- Carries a robot's tilting wrist on one side of the forearm, and houses its gears.
- Datum: the forearm's own axis, with x = 0 at the elbow; x along the forearm, y left, z up.
- Forearm face: x = 692, with M6 threads at y = -98, -74 and -46, z = ±54, and 6 mm dowels at y = -46, z = ±36.
- Tilt axis: x = 890, along y. Its bearing, 100 mm outside and 13 wide, starts at y = -75. A 110 × 5 mm seal lies inboard.
- Beyond x = 718, the tilting body takes all the room inboard of y = -64.
- Two gear shafts along x, at (y, z) = (-106, 26) and (-109, -18), each run in two bearings 26 mm outside, with shoulders at x = 729 and 802 and 31.2 mm thrust rings between these. Spur gears drive them at the forearm face: the driving pinions, 24 mm outside, stand 10 mm out of it at (-83.4, 34.2) and (-86.4, -9.8).
- A cover goes over the housing, held by two M4 screws in the outer face at x = 740 and 800, z = 4.
- Load: 25 kg, 570 mm ahead of the forearm face, pulling in any direction across the forearm; 210 N m at the tilt axis.
- Greased inside. Low mass matters. 120 a year.

Everything here hangs at the end of a long arm, so the housing is A356, sand-cast round two cores. From x = 718 on it stays between y = -66 and -129, which leaves 2 mm to the tilting body.

The tilt bearing's bore opens outward, so bearing and ring gears go in from outside, and a 125 mm cap closes it. The seal's seat is cut from the inner face.

Both shaft bores are cut from the forearm side. Each is 32 mm down to x = 802 and then 26 mm. The front bearing passes freely through the wide part, and the rear one sits there in a sleeve. One set-up therefore keeps each pair in line. A pocket round the shaft ends holds the spur gears and a plate that keeps the bearings in.

The 18 mm flange has six 6.6 mm holes. The load gives 140 N m at the joint. Sideways, where the screws spread least, the outermost take 140 × 0.027 / 0.0027 = 1.4 kN each. At 210 N m the tilt drive can at the same time swing the load up or down with 210 / 0.372 = 565 N. That is 565 × 0.57 = 322 N m at the joint, and adds 322 × 0.054 / 0.0175 = 1.0 kN. A corner screw so takes up to 2.4 kN, which an M6 of class 8.8, tightened to about 9 kN, holds.

The model, in CadQuery:

```python
"""Wrist housing."""

import math
import cadquery as cq


def polar(radius, angle, about=(0, 0)):
    return about[0] + radius * math.cos(math.radians(angle)), about[1] + radius * math.sin(math.radians(angle))


def ring(diameter, count, start=0, about=(0, 0)):
    return [polar(diameter / 2, start + k * 360 / count, about) for k in range(count)]


def grid(us, vs):
    return [(u, v) for u in us for v in vs]


def both(half, middle=0):
    return middle - half, middle + half


FOREARM = 890
STOCK = 3
LEAD = 0.5
PITCH = {4: 0.7, 5: 0.8}
TAP_DRILL = {4: 3.3, 5: 4.2, 8: 6.8}
CLEAR = {6: 6.6}
DOWEL_LENGTH, DOWEL_SLIP = 16, 6.1  # ISO 2338, pressed into one piece; the hole of the piece that comes off
TIGHT = 0.02
SHIM = 0.5  # nominal; each shim is picked at assembly, for backlash or preload
FOREARM_FRONT = 692
WRIST_PINION = 22
WRIST_WHEEL = 26
SPUR_CENTRES, SPUR_SLOPE = (WRIST_PINION + WRIST_WHEEL) / 2, 20
J5_PINION_AT, J6_PINION_AT = (-106, 26), (-109, -18)  # the J6 pinion's teeth pass over those of the J5 ring gear
SHAFT_AT, J6_MOTOR_AT = polar(SPUR_CENTRES, SPUR_SLOPE, J5_PINION_AT), polar(SPUR_CENTRES, SPUR_SLOPE, J6_PINION_AT)
KEEPER_HOLES = [(-93, -31), (-88, 36), (-98, 4), (-117, 4)]
KEEPER_SEAT = 712
KEEPER_THICK = 8
NEEDLE = (17, 26, 16)
NEEDLES_AT = (729, 802)
PINION_BORE = 32
WRIST_INNER, WRIST_OUTER, WRIST_RADIUS, WRIST_FLANGE = 66, 129, 68.5, 710
WRIST_HOLES, WRIST_DOWELS = grid((-98, -74, -46), both(54)), grid((-46,), both(36))
WRIST_COVER_HOLES = grid((740, 800), (4,))
ROLLER_BEARING = (70, 100, 13)
WRIST_SEAL = (100, 110, 5)
WRIST_CAP = (125, 8)
J5_BEARING_AT = 75
J5_HUB_END = 88
J5_CLAMP_HOLES = ring(110, 8, 22.5)


def on(plane, points, height=0):
    """Places on a face that looks along the plane's normal."""
    return [cq.Plane.named(plane).location * cq.Location((u, v, height)) for u, v in points]


def under(plane, points, height=0):
    """Places on a face that looks the other way."""
    return [place * cq.Location((0, 0, 0), (1, 0, 0), 180) for place in on(plane, points, height)]


def block(xs, ys, zs):
    return cq.Workplane("XY", origin=(xs[0], ys[0], zs[0])).box(xs[1] - xs[0], ys[1] - ys[0], zs[1] - zs[0], centered=False)


def belt(circles, x):
    """The outline of a belt round circles (y, z, radius), which are listed anticlockwise."""
    normals = [
        math.degrees(math.atan2(b[1] - a[1], b[0] - a[0]) - math.acos((a[2] - b[2]) / math.dist(a[:2], b[:2])))
        for a, b in zip(circles, [*circles[1:], circles[0]])
    ]
    outline = cq.Workplane("YZ", origin=(x, 0, 0)).moveTo(*polar(circles[-1][2], normals[-1], circles[-1]))
    for k, here in enumerate(circles):
        start, sweep = normals[k - 1], (normals[k] - normals[k - 1]) % 360
        outline = outline.lineTo(*polar(here[2], start, here)).threePointArc(
            polar(here[2], start + sweep / 2, here), polar(here[2], normals[k], here)
        )
    return outline.close()


def turned(places, profile):
    """A round tool at each place, from a profile of (diameter, z)."""
    tool = (
        cq.Workplane("XZ")
        .polyline([(d / 2, z) for d, z in profile])
        .close()
        .revolve(360, (0, 0, 0), (0, 1, 0))
        .val()
    )
    return cq.Workplane("XY").newObject([tool.moved(place) for place in places])


def drilled(places, d, depth):
    """Through holes."""
    return turned(places, [(0, 0), (d, 0), (d, -depth), (0, -depth)])


def drill_point(d):
    return d / 2 * math.tan(math.radians(20))


def tapped(places, size, depth):
    core, deep = TAP_DRILL[size], depth + 3 * PITCH[size]
    return turned(places, [(0, 0), (size, 0), (size, -depth), (core, -depth), (core, -deep), (0, -deep - drill_point(core))])


def grease_ports(places, deep):
    """M8 for a grease nipple, drilled on into the gear room. Set screws shut the ports. The spur gears' pocket has an inlet and a vent; the ring gears' room has its inlet here, and its vent in the tilting body."""
    core, step = TAP_DRILL[8], min(deep, 20)
    ports = turned(places, [(0, 0), (8, 0), (8, -13), (core, -13), (core, -step), (0, -step - 0.3 * core)])
    if deep > step:
        ports = ports.add(drilled([place * cq.Location((0, 0, -step)) for place in places], 5, deep - step))
    return ports


def reamed(places, d, depth=DOWEL_LENGTH / 2 + 0.5):
    core, deep = round(d) - 0.2, depth + 1
    return turned(places, [(0, 0), (d, 0), (d, -depth), (core, -depth), (core, -deep), (0, -deep - drill_point(core))])


def bored(places, *steps):
    """A stepped bore: (diameter, depth, lead-in); a seat that no chamfer tool reaches has a lead-in of 0."""
    profile, top = [(0, 0)], 0
    for d, depth, lead in steps:
        profile += [(d + 2 * lead, -top), (d, -top - lead)] if lead else [(d, -top)]
        profile, top = [*profile, (d, -depth)], depth
    return turned(places, [*profile, (0, -top)])


WRIST_PARTING, KEEPER_BACK = WRIST_INNER - STOCK, KEEPER_SEAT - KEEPER_THICK
WRIST_INLET = on("XZ", [(826, J5_PINION_AT[1])], WRIST_OUTER)
SPUR_PORT, SPUR_PORT_UP = [(FOREARM_FRONT + 8, -86)], 62.6
SPUR_INLET, SPUR_VENT = under("XY", SPUR_PORT, -SPUR_PORT_UP), on("XY", SPUR_PORT, SPUR_PORT_UP)


def wrist_flange():
    """The flange, with draft to both sides of the parting."""
    half = [(-35, 62), (-WRIST_PARTING, 63), (-108, 62), (-WRIST_OUTER - STOCK, 42)]
    start, end, reach = FOREARM_FRONT - 4, WRIST_FLANGE + 2, 400
    lean = reach * math.tan(math.radians(1))
    plan = [
        (start, -WRIST_PARTING),
        (start + lean, -WRIST_PARTING - reach),
        (end - lean, -WRIST_PARTING - reach),
        (end, -WRIST_PARTING),
        (end - lean, reach - WRIST_PARTING),
        (start + lean, reach - WRIST_PARTING),
    ]
    trim = cq.Workplane("XY").polyline(plan).close().extrude(reach, both=True)
    return (
        cq.Workplane("YZ", origin=(FOREARM_FRONT - 10, 0, 0))
        .polyline(half + [(y, -z) for y, z in half[::-1]])
        .close()
        .extrude(40)
        .intersect(trim)
    )


def wrist_form():
    high = WRIST_OUTER + STOCK - WRIST_PARTING
    bottom, top, blend = -42, 47, 30
    axis, reach = (FOREARM, 0), WRIST_RADIUS + blend
    # directions from the axis to the centres of the blends between arm and drum
    lower = 180 + math.degrees(math.asin((blend - bottom) / reach))
    upper = 180 - math.degrees(math.asin((blend + top) / reach))
    return (
        cq.Workplane("XZ", origin=(0, -WRIST_PARTING, 0))
        .moveTo(FOREARM_FRONT + 4, bottom)
        .lineTo(polar(reach, lower, axis)[0], bottom)
        .tangentArcPoint(polar(WRIST_RADIUS, lower, axis), relative=False)
        .threePointArc((FOREARM + WRIST_RADIUS, 0), polar(WRIST_RADIUS, upper, axis))
        .tangentArcPoint((polar(reach, upper, axis)[0], top), relative=False)
        .lineTo(FOREARM_FRONT + 4, top)
        .close()
        .extrude(high, taper=1.2)
        .union(wrist_flange())
    )


def wrist_room():
    floor, brim = J5_HUB_END + STOCK, WRIST_OUTER + STOCK
    wall = math.atan2(1, brim - floor)
    profile = [
        (0, WRIST_PARTING),
        (84, WRIST_PARTING),
        (86, floor),
        (WRIST_CAP[0] - 8 - 2 * 3, floor),
        (WRIST_CAP[0] - 8 + 2 * 3 * math.sin(wall), floor + 3 * math.cos(wall)),
        (WRIST_CAP[0] - 6, brim),
        (0, brim),
    ]
    return turned(on("XZ", [(FOREARM, 0)]), profile)


def lightening_pocket():
    return (
        cq.Workplane("XZ", origin=(769, -WRIST_PARTING, 2.5))
        .placeSketch(cq.Sketch().rect(86, 65).vertices().fillet(14))
        .extrude(24, taper=6)
    )


def keeper_circles(clear=0):
    return [
        (*J6_PINION_AT, PINION_BORE / 2 - 0.5 + clear),
        (*KEEPER_HOLES[0], 7 + clear),
        (*KEEPER_HOLES[1], 7 + clear),
        (*J5_PINION_AT, PINION_BORE / 2 - 0.5 + clear),
    ]


def spur_room():
    j6_pinion, screw, _, j5_pinion = keeper_circles(1.7)
    circles = [j6_pinion, screw, (*J6_MOTOR_AT, WRIST_WHEEL / 2 + 2), (*SHAFT_AT, WRIST_PINION / 2 + 2), j5_pinion]
    return belt(circles, KEEPER_BACK).extrude(FOREARM_FRONT - KEEPER_BACK)


def keeper_room():
    return belt(keeper_circles(1.5), KEEPER_SEAT).extrude(-KEEPER_THICK)


axis, pinions = [(FOREARM, 0)], [J5_PINION_AT, J6_PINION_AT]
housing = wrist_form().cut(wrist_room()).cut(lightening_pocket())

# milled faces: front, outer, inner
housing = (
    housing.cut(block((FOREARM_FRONT - 20, FOREARM_FRONT), (-200, 0), both(100)))
    .cut(block((680, 980), (-WRIST_OUTER - 12, -WRIST_OUTER), both(90)))
    .cut(block((WRIST_FLANGE + 8, 980), (-WRIST_INNER, -WRIST_PARTING), both(90)))
)

# seats of the J5 axis
housing = housing.cut(
    bored(under("XZ", axis, WRIST_INNER), (WRIST_SEAL[1], WRIST_SEAL[2], LEAD), (104, WRIST_SEAL[2] + 1, 0))
).cut(
    bored(
        on("XZ", axis, WRIST_OUTER),
        (WRIST_CAP[0], WRIST_OUTER - J5_HUB_END - SHIM, LEAD),
        (ROLLER_BEARING[1], WRIST_OUTER - J5_BEARING_AT + SHIM, LEAD),
        (90, WRIST_OUTER - WRIST_INNER - WRIST_SEAL[2] + 1, 0),
    )
)
housing = housing.cut(tapped(on("XZ", [(FOREARM + u, v) for u, v in J5_CLAMP_HOLES], J5_HUB_END + SHIM), 4, 9))

# spur gears, keeper and pinions
housing = housing.cut(spur_room()).cut(keeper_room())
seats = NEEDLES_AT[1] + NEEDLE[2]
housing = (
    housing.cut(
        bored(
            under("YZ", pinions, KEEPER_SEAT),
            (PINION_BORE, NEEDLES_AT[1] - KEEPER_SEAT, LEAD),
            (NEEDLE[1] - TIGHT, seats - KEEPER_SEAT, 0),
        )
    )
    .cut(drilled(under("YZ", pinions, seats), 20, 24))
    .cut(tapped(under("YZ", KEEPER_HOLES, KEEPER_SEAT), 5, 14))
    .cut(grease_ports(WRIST_INLET + SPUR_VENT, 18))
    .cut(grease_ports(SPUR_INLET, 32))
)

# screw seats, flange holes and cover holes
for zs in ((-68, -48), (48, 68)):
    housing = housing.cut(block((WRIST_FLANGE, WRIST_FLANGE + 16), (-140, -20), zs))
housing = (
    housing.cut(drilled(under("YZ", WRIST_HOLES, FOREARM_FRONT), CLEAR[6], WRIST_FLANGE - FOREARM_FRONT))
    .cut(tapped(on("XZ", WRIST_COVER_HOLES, WRIST_OUTER), 4, 9))
    .cut(reamed(under("YZ", WRIST_DOWELS, FOREARM_FRONT), DOWEL_SLIP))
)

result = housing
```
